This shaft turns the belt pulley of a sachet feeder. A gear wheel outside one side plate drives it at 30 rpm, with 0.5 N m rated and 1.2 N m when the motor stalls.

Measured from midway between the plates, gear side positive:
- Ball bearings of 5 bore lie from 40.2 to 44.2 on both sides.
- The pulley fills -39 to +40, and is slid on from the gear side before the bearing.
- The wheel may grip the shaft from 45.5 to 55. A strip outside keeps the wheel on.

Pulley and wheel will be bored to suit your section; both are printed nylon, so give them flat faces to drive on. The shaft mustn't wander endways by more than 0.3. The far plate, with its bearing, must slip off for a new belt. Dry, indoors. 20 a year.

I start from stainless 303 rod, ground to 4.97 so that it slides through the 5 mm bearings. It is then faced and grooved on the lathe, and its flats are milled. It runs from -47 to 55.

A single flat, 2 from the axis, drives the pulley. It begins at -39 and runs out to the gear end, so the pulley slides on from there and stops where the shaft becomes round.

The wheel gets two flats, 3 apart, from 45.5 outward. This is the weakest section: about 125 MPa in torsion at a stall, and about 50 at rated torque. 303 yields in shear near 140, so a stall is survivable, with little to spare.

Clip grooves, 4 in diameter and 0.75 wide, begin at 44.3 on both sides, 0.1 outside the bearings. With the far clip off, the plate slips free.

The part in CadQuery (millimetres):

```python
"""Drive shaft."""

import cadquery as cq

LEAD = 0.4
PULLEY_HALF = 39
SHAFT_D, SHAFT_FLAT, SHAFT_ENDS, CLIP_Y, CLIP_GROOVE = 5, 2, (-47, 55), 44.3, (4, 0.75)  # DIN 6799 groove
TANG, TANG_Y = 3, 45.5  # the two flats that drive the shaft: across, and where they begin
SLIP = 0.03  # off a shaft that slides through its bearings
DRIVE_D = SHAFT_D - SLIP

low, high = SHAFT_ENDS
shaft = (
    cq.Workplane("XY", origin=(0, 0, low))
    .circle(DRIVE_D / 2)
    .extrude(high - low)
    .faces("<Z or >Z")
    .edges()
    .chamfer(LEAD)
)

groove_d, groove_width = CLIP_GROOVE
for z in (-CLIP_Y - groove_width, CLIP_Y):
    groove = (
        cq.Workplane("XY", origin=(0, 0, z))
        .circle(SHAFT_D / 2)
        .circle(groove_d / 2)
        .extrude(groove_width)
    )
    shaft = shaft.cut(groove)

tang_flats = (
    cq.Workplane("XY", origin=(0, 0, TANG_Y))
    .pushPoints([(side * (TANG + SHAFT_D) / 2, 0) for side in (-1, 1)])
    .box(SHAFT_D, SHAFT_D, high - TANG_Y, centered=(True, True, False))
)
pulley_flat = cq.Workplane("XY", origin=(SHAFT_FLAT, 0, -PULLEY_HALF)).box(
    SHAFT_D, SHAFT_D, high + PULLEY_HALF, centered=(False, True, False)
)

result = shaft.cut(tang_flats).cut(pulley_flat)
```
